- Two glowing windows in a toy robot's waist, one on each side; 400,000 a year.
- Datum: body axis x = 0, seam of the two body shells y = 0, z from the floor.
- Each opening wraps round the side, alike in front and behind the seam. Seen from the front its edge runs through (x, z) (25.4, 70.3), (26.6, 78.5), (29, 84.5), (33.5, 88.8) and (39, 91), then straight outward; the lower edge is near z = 70. The opening is 0.3 larger all round at the seam, and from there its edges close in by 1° toward the front and the back.
- Shell wall 1.5. The body's half width and half depth are 37 and 33.3 at z = 70, and 42 and 36.7 at z = 91.
- Carries one 3 mm LED that shines outward. A gearbox fills the space inside x = 25.5.
- Children must not be able to push it in or pull it out.
- The shells close from front and back.

The opening is the same before and behind the seam, so I make the window symmetrical about it. One mould then serves both sides: the right one is the left one turned half round.

The closing shells can trap it without screws. Tabs 1.3 mm thick reach behind the wall, 38 mm wide below and 8 mm above, and stop it from coming out. Its edge keeps 0.15 mm from the opening, whose inner edges stop it when it is pushed in.

It is moulded in polycarbonate, translucent to hide the inside. The pane is 1.4 mm thick and lies 0.4 under the body's surface. Upright ribs 2 mm wide, on a 4 mm pitch, rise to 0.2 above that surface and break up the light.

A socket inside takes the LED, in a 3.06 mm bore for glue. The lamp's flange rests on the socket's end at x = 33.7, so its legs and leads have room before the gearbox.

CAD program (FreeCAD, mm):

```python
"""Flank window. The left one. Its tabs lie behind the seam of the torso."""

import math
import FreeCAD as App
import Part
from FreeCAD import Vector

WALL = 1.5
DRAFT = 1
GAP = 0.15  # between mouldings that lie in each other
LED_SEAT = 3.06  # for a 3 mm LED, which is glued in
TORSO = [(32, 7, 9, 2.4), (33.3, 13, 16, 2.6), (35.5, 18, 21, 2.9), (38.5, 22.5, 24.5, 3.2), (44, 26.5, 28, 3.4), (52, 29.5, 30.5, 3.4), (59, 32.5, 31.5, 3.1), (65, 35.3, 32.3, 2.8), (70, 37, 33.3, 2.7),
         (80, 39, 35.4, 2.6), (91, 42, 36.7, 2.6), (99, 46.5, 37, 2.6), (107, 50, 36.9, 2.6), (115, 51.5, 36, 2.6), (122, 50.5, 33.2, 2.6), (126.5, 47, 29.3, 2.6), (129.3, 42, 26, 2.6), (130.8, 35, 23, 2.6)]
FLANK = [(25.4, 70.3), (26.6, 78.5), (29, 84.5), (33.5, 88.8), (39, 91), (50, 91.3), (50, 69.6)]
FLANK_RIB, FLANK_LED = 4, (32.7, 81)


def tan(degrees):
    return math.tan(math.radians(degrees))


def at(frame, along, across):
    """The point (x, z) in a frame (x, z, angle)."""
    x, z, angle = frame
    c, s = math.cos(math.radians(angle)), math.sin(math.radians(angle))
    return x + along * c - across * s, z + along * s + across * c


def xz(point, y=0):
    return Vector(point[0], y, point[1])


def upright(rows):
    return (0, 0, 90), [(z, -half, half, depth, n) for z, half, depth, n in rows]


def distances(points):
    """The length of the line through points, up to each of them."""
    run = [0.0]
    for a, b in zip(points, points[1:]):
        run.append(run[-1] + (b - a).Length)
    return run


def spline(points, start, end):
    """A cubic spline through points at the parameters 0, 1, 2..., with the derivatives start and end."""
    factors, terms = [0.0], [start]
    for a, b in zip(points, points[2:]):
        factors.append(1 / (4 - factors[-1]))
        terms.append(((b - a) * 3 - terms[-1]) * factors[-1])
    slopes = [end]
    for factor, term in zip(reversed(factors), reversed(terms)):
        slopes = [term - slopes[0] * factor, *slopes]
    last = len(points) - 1
    inner = [points[i] * 2 - points[i + 1] + (slopes[i] * 2 + slopes[i + 1]) * (1 / 3) for i in range(1, last)]
    poles = [points[0], points[0] + start * (1 / 3), *inner, points[-1] - end * (1 / 3), points[-1]]
    curve = Part.BSplineCurve()
    curve.buildFromPolesMultsKnots(poles, [4] + [1] * (last - 1) + [4], [float(i) for i in range(last + 1)], False, 3)
    return curve.toShape()


def cross_section(frame, row, tilt):
    """Half a superellipse across the frame. It starts 1 behind the parting and leans in, for draft."""
    along, low, high, depth, n = row
    mid, half, lean = (low + high) / 2, (high - low) / 2, depth * tan(1.5 * DRAFT)
    fine = []
    for k in range(401):
        c, rise = math.cos(k * math.pi / 400), math.sin(k * math.pi / 400) ** (2 / n) if 0 < k < 400 else 0
        y = 1 - (depth + 1) * rise
        fine.append(xz(at(frame, along - tilt * y, mid + (half - lean * rise) * math.copysign(abs(c) ** (2 / n), c)), y))
    run = distances(fine)
    points, i = [fine[0]], 0
    for k in range(1, 12):
        s = run[-1] * k / 12
        while run[i + 1] <= s:
            i += 1
        points.append(fine[i] + (fine[i + 1] - fine[i]) * ((s - run[i]) / (run[i + 1] - run[i])))
    points.append(fine[-1])
    start, end = [way.normalize() * (run[-1] / 12) for way in (fine[1] - fine[0], fine[-1] - fine[-2])]
    return Part.Wire([spline(points, start, end), Part.makeLine(fine[-1], fine[0])])


def shrunk(rows, inset):
    """The rows of the surface that lies inset further in."""
    out = []
    for k, row in enumerate(rows):
        normals = []
        for i, sign in ((1, -1), (2, 1), (3, 1)):
            chords = [Vector(b[0] - a[0], sign * (b[i] - a[i]), 0).normalize() for a, b in zip(rows[max(k - 1, 0):k + 1], rows[max(k, 1):k + 2])]
            way = sum(chords, Vector()).normalize()
            normals.append((-way.y, way.x, sign))
        shift = inset if k == 0 else -inset if k == len(rows) - 1 else -inset * sum(n[0] for n in normals) / 3
        out.append((row[0] + shift, *(row[i + 1] - sign * (inset + a * shift) / b for i, (a, b, sign) in enumerate(normals)), row[4]))
    return [out[0], *(r for r in out[1:-1] if out[0][0] + 0.3 < r[0] < out[-1][0] - 0.3), out[-1]]


def even(rows):
    """Rows at even steps, on curves that pass through the given ones and never overshoot them."""
    steps = [math.hypot(b[0] - a[0], max(abs(v - u) for u, v in zip(a[1:4], b[1:4]))) for a, b in zip(rows, rows[1:])]
    rates = [[(v - u) / h for u, v in zip(a, b)] for a, b, h in zip(rows, rows[1:], steps)]
    slopes = [rates[0], *([2 * p * q / (p + q) if p * q > 0 else 0 for p, q in zip(a, b)] for a, b in zip(rates, rates[1:])), rates[-1]]
    out, count = [], 2 * len(rows)
    for i in range(count):
        s, k = i * sum(steps) / (count - 1), 0
        while k < len(steps) - 1 and s > steps[k]:
            s, k = s - steps[k], k + 1
        t, h = s / steps[k], steps[k]
        out.append([(1 + 2 * t) * (1 - t) ** 2 * a + t * (1 - t) ** 2 * h * p + t * t * (3 - 2 * t) * b + t * t * (t - 1) * h * q for a, b, p, q in zip(rows[k], rows[k + 1], slopes[k], slopes[k + 1])])
    return out


def slab(y0, y1):
    return Part.makeBox(600, abs(y1 - y0), 600, Vector(-300, min(y0, y1), -200))


def sculpt(shape, inset=0):
    """The front half of a smooth body through its rows."""
    frame, rows = shape
    rows = even(shrunk(rows, inset))
    sections = [cross_section(frame, row, tan(DRAFT) * (1 - 2 * k / (len(rows) - 1))) for k, row in enumerate(rows)]
    loft = Part.makeLoft(sections, True, False, False, 8)
    return loft.cut(slab(0, 5))


def contour(points, y, grow, curve):
    """A closed line through points, moved out by grow. curve: how many of the first points lie on one smooth curve."""
    ring = [Vector(p[0], p[1], 0) for p in points]
    sense = math.copysign(1, sum(a.cross(b).z for a, b in zip(ring, ring[1:] + ring[:1])))
    moved = []
    for a, b, c in zip(ring[-1:] + ring, ring, ring[1:] + ring[:1]):
        before, after = ((q - p).normalize().cross(Vector(0, 0, sense)) for p, q in ((a, b), (b, c)))
        p = b + (before + after) * (grow / (1 + before.dot(after)))
        moved.append(Vector(p.x, y, p.y))
    smooth = Part.BSplineCurve()
    smooth.interpolate(Points=moved[:curve], Parameters=distances(ring[:curve]))
    return Part.Wire([smooth.toShape(), *(Part.makeLine(a, b) for a, b in zip(moved[curve - 1:], moved[curve:] + moved[:1]))])


def prism(points, y0, y1, draft=-DRAFT, grow=0, curve=2):
    """An outline drawn along y from y0 to y1; it widens on the way by draft degrees."""
    return Part.makeLoft([contour(points, y0, grow, curve), contour(points, y1, grow + abs(y1 - y0) * tan(draft), curve)], True, True)


def axle_x(z, d, x0, x1):
    return Part.makeCylinder(d / 2, abs(x1 - x0), Vector(x0, 0, z), Vector(x1 - x0, 0, 0))


def trunk(inset=0):
    return sculpt(upright(TORSO), inset)


def flank_opening(grow=0):
    """The left flank window's outline, in the front half."""
    return prism(FLANK, 0, -40, grow=grow + 0.3, curve=5)


def flank_tabs():
    return [Part.makeBox(46 - x, wide + 1, z1 - z0, Vector(x, -wide, z0))
            for x, wide, z0, z1 in ((26.8, 19, FLANK[0][1] - 2.8, FLANK[0][1] + 2), (28, 4, FLANK[-2][1] - 2, FLANK[-2][1] + 2.8))]


x, z = FLANK_LED
ribbed = trunk(-0.2)
half = trunk(0.4).fuse([ribbed.common(slab(-FLANK_RIB * (k + 0.25), -FLANK_RIB * (k + 0.75))) for k in range(7)])
half = half.common(flank_opening(-GAP))
half = half.cut(trunk(WALL + 0.3))
outer, inner = trunk(WALL + 0.1), trunk(WALL + 1.4)
half = half.fuse([outer.common(tab).cut(inner) for tab in flank_tabs()]).removeSplitter()

window = half.fuse(half.mirror(Vector(0, 0, 0), Vector(0, 1, 0))).removeSplitter()
window = window.fuse(axle_x(z, 5.2, x + 1, x + 5.6))
window = window.cut(axle_x(z, LED_SEAT, x, x + 5.3))

result = window.removeSplitter()
Part.show(result)
```
